We need the seal between the door and body of a plastic electrical box that hangs outdoors, IP65, from -20 to 45 °C.

It sits in a groove in the door, running round an opening of 228 x 328 mm. Measured outward from the opening's edge, the groove goes from 2.5 to 7.3 mm. It is 5 mm deep from the door's rim, and its corners have radii of 4.5 mm inside and 9.3 mm outside. The seal has to stay there by itself when the door hangs open.

The body has a lip 1.6 mm wide and 2.5 mm high, centred in the groove, that presses into the seal until the two rims touch. Two latches opposite the hinges pull with about 135 N each, and that has to bring the rims together. Aim for 25 to 40% squeeze. We build 20,000 boxes a year, with one seal in each.

Levered about the hinges, the latches' 270 N press about 540 N on a lip 1.6 mm wide and about 1,140 mm long: 540 / (1.6 x 1140) = 0.3 N/mm². Solid rubber with a modulus of 3 N/mm² would ask for roughly 1 N/mm² at this squeeze and hold the rims apart. I use closed-cell EPDM sponge, which suits the weather and the cold.

The section is 4 mm thick. In the 5 mm groove its face lies 1 mm below the rim, so the 2.5 mm lip presses 1.5 mm into it, or 38%. A cord of the full 5 mm would be squeezed 50%, outside the range.

It is 5.4 mm wide in a groove of 4.8 mm. The 0.3 mm of excess on each side grips the walls and holds it in the open door.

One plain rectangular section can be extruded, cut to length and butt-joined into a ring, which avoids a mould as large as the door. The joint is to be tested for leaks.

The model, in CadQuery:

```python
"""Gasket."""

import cadquery as cq

HALF_W, HALF_H, CORNER = 114, 164, 2  # the opening
GROOVE_IN, GROOVE_OUT = 2.5, 7.3
GASKET_T = 4
GASKET_IN, GASKET_OUT = GROOVE_IN - 0.3, GROOVE_OUT + 0.3


def rim(grow):
    """The opening's outline, grown outward, as a block of the gasket's thickness."""
    return (
        cq.Workplane("XY")
        .rect(2 * (HALF_W + grow), 2 * (HALF_H + grow))
        .extrude(GASKET_T)
        .edges("|Z")
        .fillet(CORNER + grow)
    )


result = rim(GASKET_OUT).cut(rim(GASKET_IN))
```
